This is the hook by which a work face or an arm hangs on a cast aluminium wall. 12,000 a year, four per fixture.

From the wall's front: the wall is 4 mm thick, with a keyhole whose 16 mm round end lies 8 mm above the end of an 11 mm slot. Behind it is a milled recess 15.5 mm wide and 6 mm deep. In front, the hung part has a pocket 11.2 mm wide, 9 mm high and 5.5 mm deep, which has to keep the peg from turning and rests its weight on it.

A stainless M6 screw from the front draws the peg forward with 3.3 kN. Slackened, it lets the peg go 1.5 mm back, pushed by an 8 mm spring, and the peg must still not turn. The screw's end passes through and is riveted over, needing 2.7 mm behind the peg. The lock is worked often, in dust, without grease.

The head is 15 mm wide and 3 mm thick: it passes the 16 mm end and fits the recess with the 2.7 mm of riveted end behind it. Below the round end it overlaps the 11 mm slot on about 53 mm², so 3.3 kN presses the casting with 62 MPa.

The neck is 10.8 mm wide, 0.2 mm less than the slot. It is 9 mm long, 4 for the wall and 5 in the pocket; slackened, 3.5 mm still engage. Two flats 8.8 mm apart stop it turning in the 9 mm pocket, and the hung part rests on the upper one. The M6 thread runs through all 12 mm.

Stainless on stainless would gall in a thread used this often, so the peg is zinc-plated C10C steel. That steel also heads well: head and flats are formed cold, and only the thread is drilled and tapped, in a jig.

The model, in CadQuery:

```python
"""Lock peg. z = 0 is the head's face that bears on the wall's back; z points forward, so the wall's front is at z = 4."""

import cadquery as cq

BREAK = 0.5  # chamfer round the back of the head
M6 = 6
PEG_D, PEG_FLATS, PEG_L, PEG_HEAD, PEG_HEAD_T = 10.8, 8.8, 9, 15, 3

head = (
    cq.Workplane("XY")
    .circle(PEG_HEAD / 2)
    .extrude(-PEG_HEAD_T)
    .faces("<Z")
    .edges()
    .chamfer(BREAK)
)

flats = cq.Workplane("XY").rect(PEG_HEAD, PEG_FLATS).extrude(PEG_L)
shank = cq.Workplane("XY").circle(PEG_D / 2).extrude(PEG_L).intersect(flats)

peg = head.union(shank).faces(">Z").workplane().hole(M6)

result = peg
```
